The main earth bar of a switchgear column runs across its foot and is joined to the next column's bar by bolted plates. So that nuts and a spanner fit behind those joints, the bar must stand off the steel rail that carries it. Please design the distance piece.

The bar's back face and the rail's front face are parallel and 70 mm apart. At each of two points, 350 apart, an M8 bolt of class 8.8 passes a 9 mm hole in the bar, the distance piece and a 9 mm hole in the rail. Tightened, it clamps with up to 36.6 mm² x 640 MPa x 0.7 = 16.4 kN, and all of that goes through your part. It stands indoors, low in the cabinet, at 35 °C. We need 1,000 a year.

The part only has to keep two faces 70 mm apart under a bolt's clamping force. A length of steel tube does that, and sawing it to length is the only shaping.

The tube is 16 across with a 3 mm wall. Its section is 0.785 x (16² - 10²) = 122 mm², so the bolt's 16.4 kN gives 134 MPa. Mild steel yields at 235, so the spacer keeps its length and the joint stays tight.

The bore of 10 leaves 1 mm round the M8 bolt, so the tube slips on easily in the cramped foot of the cabinet.

CAD program (build123d, mm):

```python
"""Earth spacer."""

from build123d import *

EARTH_SPACER = 70
SPACER_TUBE = (16, 3)
CUT = Mode.SUBTRACT


def at_z(z):
    return Plane.XY.offset(z)


def rounds(points, d):
    with BuildSketch() as sketch:
        with Locations(*points):
            Circle(d / 2)
    return sketch.sketch


def disc(d, at=(0, 0)):
    return rounds([at], d)


def prism(sketch, plane, start, end, mode=Mode.ADD, draft=0):
    """Extrudes a sketch from one coordinate to another along x, y or z; with draft it narrows on the way."""
    way = plane(end).origin - plane(start).origin
    faces = [plane(start) * face for face in sketch.faces()]
    faces = [face if face.normal_at().dot(way) > 0 else -face for face in faces]
    extrude(faces, amount=way.length, taper=draft, mode=mode)


def make_washer(bore, outer, t):
    with BuildPart() as washer:
        prism(disc(outer), at_z, 0, t)
        prism(disc(bore), at_z, 0, t, CUT)
    return washer.part


across, wall = SPACER_TUBE

result = make_washer(across - 2 * wall, across, EARTH_SPACER)
```
